This is the lower half of a clear storage case for wafer probe holders. Datum: case centre at bench level, y rearward.

- Lid: meets it at z = 31, outline 69 x 83 mm. The lid's 6 mm wide knuckles sit at x = ±19 on 2 mm coiled spring pins, 14 mm long, at y = 47, z = 31. The pins press into lid and base alike, and their friction holds the lid.
- Mount: flat underside at z = 24.3, from y = 11.5 to 29. Two M3 screws at x = ±10.16, y = 24.5 enter heat-set inserts of 4 mm diameter, 5.7 mm long.
- Needles hang to z = 14.5, ahead of the mount.
- Latch: an 18 mm slider clasps two lips that meet at z = 20.2, the lower 4.5 mm high and the upper 4.25, and travels 16 mm. The lips' backs are at y = -47, their fronts at y = -49.5 (lower) and -48.5 (upper). From x = -17 to -3 the lid brings the upper lip.
- The open 27 g lid's weight acts at y = 98.6 at worst; the case must not tip on a level bench.
- Contents visible from outside.
- 1,000 a year.

The contents must show and the lid must not tip the case, so this is a polished polycarbonate moulding with a heavy 2.3 mm wall. The open lid pulls with about 16 N mm about the rear feet; the base and its fittings resist with about 19.

The rear steps up into a shelf at z = 24.3, which leaves needles 11.7 mm above the floor. Two legs under the shelf carry the rear. Bosses of 8 mm take the inserts.

Ears 3.7 mm wide flank each knuckle with 0.3 mm of play. Together they grip 7.4 mm of pin against the knuckle's 6, so the pin stays still in the base.

The rail's lower lip runs its full 34 mm, and webs at its ends stop the slider. The upper lip stands only on the right, which leaves room for the lid's. It is set back 1 mm, so the lower lip forms a sill for the slider. One degree of draft frees the mould, except at the hinge's pin holes: they lie across its pull, so they are drilled and reamed afterwards.

The model, in FreeCAD:

```python
"""Base."""

from math import radians, tan

import FreeCAD as App
import Part
from FreeCAD import Vector

CASE_W = 69
CASE_D = 83
RIM_Z = 31
CORNER_R, INNER_R, DRAFT = 2.3, 0.8, 1
BASE_WALL, LID_WALL = 2.3, 1.5  # the heavier base keeps the case upright at any opening
BEAD, BEAD_H = 0.5, 1.5
FOOT_D, FOOT_H, FOOT_IN = 4, 0.5, 5
SHELF_Y, SHELF_Z = 19.8, 24.3
LEG_T, LEG_X, LEG_END = 2, 33, 39
BOSS_D, BOSS_H, INSERT_D = 8, 7.5, 4  # for M3 heat-set inserts
HINGE_X, HINGE_Y, KNUCKLE_R, GUSSET_H = 19, 47, 2.5, 7.5
KNUCKLE_W, EAR_W, HINGE_PLAY = 6, 3.7, 0.3
PIN_D = 2
HINGE_W = KNUCKLE_W + 2 * (HINGE_PLAY + EAR_W)
RAIL_L, RAIL_Y, RAIL_Z, RAIL_STEP = 34, -49, 20.2, -2.5
LIP_T, LIP_H, WEB_T, SHOULDER_Y, PAD_Y = 2, 4.5, 1.2, -45, -42
PIP_H = 0.35
PINCH = 0.1
SILL = 1
TRACK_Z = RAIL_Z + LIP_H - PIP_H + PINCH
SILL_Y, TRACK_Y = RAIL_Y - SILL / 2, RAIL_Y + SILL / 2
MOUNT_Y = 17.5
PLACE_PITCH = 10.16
CAP_Y = 7
CAP_X = [-PLACE_PITCH, PLACE_PITCH]
LEAN = tan(radians(DRAFT))


def block(x0, x1, y0, y1, z0, z1):
    """A block that narrows by the draft from z0 to z1."""
    inset = abs(z1 - z0) * LEAN
    low, high = (0, inset) if z1 > z0 else (inset, 0)
    # A wedge tapers along y, so it is made lying down and turned upright
    wedge = Part.makeWedge(
        x0 + low, min(z0, z1), -y1 + low, -y1 + high, x0 + high,
        x1 - low, max(z0, z1), -y0 - low, -y0 - high, x1 - high,
    )
    return wedge.rotated(Vector(0, 0, 0), Vector(1, 0, 0), 90)


def tub(end_z, inset=0):
    """The drafted, rounded form of half the case from the rim to end_z, set in from its outside."""
    x, y = CASE_W / 2 - inset, CASE_D / 2 - inset
    part = block(-x, x, -y, y, RIM_Z, end_z + (inset if end_z < RIM_Z else -inset))
    edges = [e for e in part.Edges if abs(e.CenterOfMass.z - RIM_Z) > 1]
    return part.makeFillet(INNER_R if inset else CORNER_R, edges)


def shelf(inset=0):
    """The step at the rear of the base, set in from its top and its riser."""
    top_z = SHELF_Z - inset
    part = block(-CASE_W, CASE_W, SHELF_Y + inset, CASE_D, 0, top_z)
    top_edges = [e for e in part.Edges if abs(e.CenterOfMass.z - top_z) < 0.01]
    front = min(top_edges, key=lambda e: e.CenterOfMass.y)
    return part.makeFillet(INNER_R if inset else CORNER_R, [front])


def bead(way):
    """The bead round the rim, above (1) or below (-1) the joint, before the room is cut."""
    w, d = CASE_W + 2 * BEAD, CASE_D + 2 * BEAD
    part = Part.makeBox(w, d, BEAD_H, Vector(-w / 2, -d / 2, min(RIM_Z, RIM_Z + way * BEAD_H)))
    corners = [e for e in part.Edges if e.BoundBox.ZLength > BEAD_H / 2]
    return part.makeFillet(CORNER_R + BEAD, corners)


def knuckle(width, way):
    """A hinge knuckle on its gusset, which runs up (1) or down (-1) the rear wall."""
    root_y = CASE_D / 2 - LID_WALL / 2
    up, down = [block(-width / 2, width / 2, 0, CASE_D, RIM_Z, RIM_Z + end * GUSSET_H) for end in (1, -1)]
    centre = Vector(-width, HINGE_Y, RIM_Z)
    root = Vector(-width, root_y, RIM_Z)
    toe = Vector(-width, root_y, RIM_Z + way * GUSSET_H)
    # The gusset's sides run to the pin's axis, and stop at the knuckle
    start = centre - Vector(0, KNUCKLE_R, 0)
    stop = centre + (toe - centre).normalize() * KNUCKLE_R
    arc = Part.Arc(start, centre + Vector(0, KNUCKLE_R, 0), stop).toShape()
    outline = Part.Wire(Part.makePolygon([stop, toe, root, start]).Edges + [arc])
    profile = Part.Face(outline).extrude(Vector(2 * width, 0, 0))
    return up.fuse(down).common(profile)


def base_room():
    return tub(FOOT_H, BASE_WALL).cut(shelf())


def rail_bay():
    """The room over the rail, which widens up to the rim and breaks its bead."""
    half = RAIL_L / 2 + (RIM_Z - RAIL_Z) * LEAN
    return block(-half, half, RAIL_Y - LIP_H, (BASE_WALL - CASE_D) / 2, RIM_Z, RAIL_Z)


pin_holes = True

end, wall_y, lip_y = RAIL_L / 2, BASE_WALL / 2 - CASE_D / 2, RAIL_Y + LIP_T
part = bead(-1).cut(rail_bay())
part = part.fuse(tub(FOOT_H)).cut(shelf(BASE_WALL))

# Side walls run on under the shelf as legs; two pads are the front feet
for x in (-LEG_X, LEG_X):
    part = part.fuse(
        block(x - LEG_T / 2, x + LEG_T / 2, SHELF_Y + BASE_WALL / 2, LEG_END, SHELF_Z - BASE_WALL / 2, 0)
    )
for x in (FOOT_IN - CASE_W / 2, CASE_W / 2 - FOOT_IN):
    part = part.fuse(Part.makeCylinder(FOOT_D / 2, FOOT_H, Vector(x, FOOT_IN - CASE_D / 2, 0)))

# Bosses for the mount's inserts
for x in CAP_X:
    base = Vector(x, MOUNT_Y + CAP_Y, SHELF_Z - BOSS_H)
    part = part.fuse(Part.makeCone(BOSS_D / 2, BOSS_D / 2 + BOSS_H * LEAN, BOSS_H, base))
    part = part.cut(Part.makeCylinder(INSERT_D / 2, BOSS_H, base))

ear = knuckle(EAR_W, -1)
for x in (-HINGE_X, HINGE_X):
    for dx in (-(HINGE_W - EAR_W) / 2, (HINGE_W - EAR_W) / 2):
        part = part.fuse(ear.translated(Vector(x + dx, 0, 0)))

# Lower half of the rail; the webs that close its channel stop the slider
part = part.fuse(block(-end, end, SILL_Y, wall_y, RAIL_Z, RAIL_Z - LIP_H))
part = part.cut(block(WEB_T - end, end - WEB_T, lip_y, -CASE_D / 2, RAIL_Z - LIP_H, RAIL_Z - LIP_T))
part = part.fuse(rail_bay().common(block(-RAIL_L, RAIL_L, PAD_Y, 0, RAIL_Z, RIM_Z)))

# Upper half, on the right only: the lip, and a cored shoulder behind it
part = part.fuse(block(RAIL_STEP, end, TRACK_Y, lip_y, RAIL_Z, TRACK_Z))
part = part.fuse(block(RAIL_STEP, end, SHOULDER_Y, wall_y, RAIL_Z, RAIL_Z + LIP_H))
part = part.cut(
    block(RAIL_STEP + WEB_T, end - WEB_T, SHOULDER_Y + WEB_T, PAD_Y + LIP_H * LEAN, RAIL_Z + LIP_H, RAIL_Z)
)
part = part.cut(base_room())
if pin_holes:
    part = part.cut(
        Part.makeCylinder(PIN_D / 2, CASE_W, Vector(-CASE_W / 2, HINGE_Y, RIM_Z), Vector(1, 0, 0))
    )

result = part.removeSplitter()
Part.show(result)
```
